In a three-pole, 600 V, 30 A busway plug switch for dry indoor use, this conductor takes the middle phase from the jaw on the bus tab to the fixed contact that meets the switch blade. Measure from its one 4.2 mm tapping screw, on the moulded floor of a chamber 42 mm wide. The jaw hangs below on a 4 mm rivet, 14 mm to the left; its backing spring, 12 mm wide, lies on top, flat for 14 mm front to back before its legs bend down past the conductor. The contact is held on an upright face 58 mm ahead by two 2.5 mm rivets, 19.3 and 25.7 mm above the floor. Cross walls there stand 2.9 mm apart. The front one, 38.5 mm high, has a 15.8 mm wide window for the contact, which is 14.8 mm wide; the rear one hangs from above and ends 30.5 mm over the floor. Keep below 3.5 A/mm². We need 4,000 a year.

The strap must carry 30 A round two corners and hold a contact steady with a single screw. It is 2 mm copper, tinned, laser cut and bent once, so 4,000 a year need no die.

The run is 14 mm wide: 30 / 28 = 1.1 A/mm². Even if all the current squeezed through the 7.5 mm between screw hole and inner corner, it would see 2 A/mm².

The jaw sits on a side ear because its spring's legs have to pass down beside the strap; they clear the main run by 1 mm. The ear is 14 mm wide, as the spring's bends start there.

The upright widens to a 28 mm head, which overlaps the window by 6 mm a side. Trapped between the walls, it takes the blade's push and pull. Its 0.9 mm of play there would let the strap turn about its screw by up to 0.9 / 28 × 58 = 1.9 mm at the contact; the window's sides stop that sooner, as they leave the contact at most 0.5 mm a side. The head starts 11.5 mm up, so only the 14 mm neck is bent, at an inside radius of one thickness.

The part in CadQuery (millimetres):

```python
"""Line strap B. The screw stands at x = 0, y = -22 and the chamber's floor at z = 7.5; +y is ahead, -x is left."""

import cadquery as cq

MEDIUM = 2
RIVET_HOLE = 4.2
SMALL_HOLE = 2.6
RIVET_PAIR = (-3.2, 3.2)
TAPPING_HOLE = 4.8
TAB_Y = (22, -22, 0)
JAW_SHIFT = -14
FLOOR_Z = 7.5
STRAP = 14
LINE_R = 42
CONTACT_REACH = 20
CHUTE_Z = (14, 46)
AXIS = (56, 72)
RISER_Y = AXIS[0] - CONTACT_REACH
LINE_Z = AXIS[1] - LINE_R

tab = TAB_Y[1]

half, bend, ear, neck, top = STRAP / 2, RISER_Y - 2 * MEDIUM, JAW_SHIFT - 6.5, LINE_Z - 11, CHUTE_Z[1]

# The bent strip, drawn from the side: inside radius MEDIUM, outside radius 2 * MEDIUM
strip = (
    cq.Workplane("YZ")
    .moveTo(tab - half, FLOOR_Z)
    .lineTo(bend, FLOOR_Z)
    .tangentArcPoint((RISER_Y, FLOOR_Z + 2 * MEDIUM), relative=False)
    .lineTo(RISER_Y, top)
    .lineTo(RISER_Y - MEDIUM, top)
    .lineTo(RISER_Y - MEDIUM, FLOOR_Z + 2 * MEDIUM)
    .tangentArcPoint((bend, FLOOR_Z + MEDIUM), relative=False)
    .lineTo(tab - half, FLOOR_Z + MEDIUM)
    .close()
    .extrude(half, both=True)
)

foot = cq.Workplane("XY", origin=(ear, tab - half, FLOOR_Z)).box(half - ear, STRAP, MEDIUM, centered=False)

head = (
    cq.Workplane("XY", origin=(0, RISER_Y - MEDIUM, neck))
    .box(2 * STRAP, MEDIUM, top - neck, centered=(True, False, False))
    .edges("|Y")
    .fillet(2)
)

rivets = (
    cq.Workplane("XZ", origin=(0, RISER_Y, 0))
    .pushPoints([(0, LINE_Z + v) for v in RIVET_PAIR])
    .circle(SMALL_HOLE / 2)
    .extrude(MEDIUM)
)
jaw_hole = cq.Workplane("XY").center(JAW_SHIFT, tab).circle(RIVET_HOLE / 2).extrude(LINE_Z)
tapping_hole = cq.Workplane("XY").center(0, tab).circle(TAPPING_HOLE / 2).extrude(LINE_Z)

strap = strip.union(foot).union(head).cut(rivets).cut(jaw_hole).cut(tapping_hole)

result = strap
```
